A small servo turns the forearm of a robot through a spur pair. This is the gear on the motor's shaft.

1. Motor shaft: 14 mm across, 30 mm long, with a 5 mm parallel key.
2. Mating gear: module 1, 66 teeth, 20°, 9 mm wide, on a centre distance of 48 mm. It lies between 1 and 10 mm from the shaft's free end.
3. Motor and pinion are fitted as one, and the pinion passes through a 36 mm hole.
4. Torque: 1.3 N m rated, 3.6 at peak, reversing, up to 5,400 rpm.
5. It must come off the shaft when a motor is changed.
6. Grease lubrication; twenty a year.

The centre distance leaves 2 × 48 − 66 = 30 teeth. Over the tips that is 32 mm, which passes the 36 mm hole with 2 mm to spare all round.

The teeth are 11 mm wide, so they cover the 9 mm gear with 1 mm over at each side. At peak the tooth force is 3.6/0.015 = 240 N, and the root stress is about 75 MPa, so hardened 42CrMo4 is chosen for wear.

A press fit would make a motor change hard. The pinion therefore slides on over the key and is held by an M4 set screw. The screw sits in a plain hub 26 mm across and 12 mm long behind the teeth, at right angles to the keyway, where the wall is a full 6 mm.

The blank is turned and broached, then hobbed and hardened. The hub is smaller than the tooth roots, so the hob runs out freely.

CAD program (CadQuery, mm):

```python
"""Small pinion."""

import math
import cadquery as cq


def polar(radius, angle):
    return radius * math.cos(math.radians(angle)), radius * math.sin(math.radians(angle))


LEAD_IN = 0.5
PINION_HUB = 12


def involute(module, teeth):
    """A 20 degree spur gear with a tooth on +x, and a twentieth of the module as backlash."""
    pitch = module * teeth / 2
    base, tip, root = pitch * math.cos(math.radians(20)), pitch + module, pitch - 1.25 * module

    def half(radius):
        roll = lambda r: math.tan(math.acos(min(base / r, 1))) - math.acos(min(base / r, 1))
        return math.degrees((math.pi / 2 - 0.05) * module / (2 * pitch) + roll(pitch) - roll(radius))

    def at(r, side, k):
        return polar(r, k * 360 / teeth + side * (half(r) + math.degrees(0.12 * max(base - r, 0) / r)))

    foot = max(base, root)
    gear = cq.Workplane("XY").moveTo(*at(root, -1, 0))
    for k in range(teeth):
        if foot > root:
            gear = gear.lineTo(*at(foot, -1, k))
        gear = (
            gear.threePointArc(at(pitch, -1, k), at(tip, -1, k))
            .lineTo(*at(tip, 1, k))
            .threePointArc(at(pitch, 1, k), at(foot, 1, k))
        )
        if foot > root:
            gear = gear.lineTo(*at(root, 1, k))
        gear = gear.lineTo(*at(root, -1, k + 1))
    return gear.close()


def key_top(d, w):
    """How far a parallel key of width w reaches from the axis of a shaft d."""
    return d / 2 + min(0.4 * w, 5)


def make_pinion(module, teeth, width, hub, bore_d, key_w, screw):
    """Teeth from z = 0, then a hub with a set screw at right angles to the key."""
    length = width + PINION_HUB
    body = (
        involute(module, teeth).extrude(width)
        .faces(">Z").workplane().circle(hub / 2).extrude(PINION_HUB)
        .faces(">Z").workplane().hole(bore_d)
        .faces(">Z").edges().chamfer(LEAD_IN)
        .faces("<Z").edges(cq.NearestToPointSelector((0, 0, 0))).chamfer(LEAD_IN)
    )
    keyway = cq.Workplane("XY").box(key_top(bore_d, key_w) + 0.3, key_w, length, centered=(False, True, False))
    set_screw = cq.Workplane("XZ", origin=(0, 0, width + PINION_HUB / 2)).circle(screw / 2).extrude(-hub)
    return body.cut(keyway).cut(set_screw)


result = make_pinion(module=1, teeth=30, width=9 + 2, hub=26, bore_d=14, key_w=5, screw=4)
```
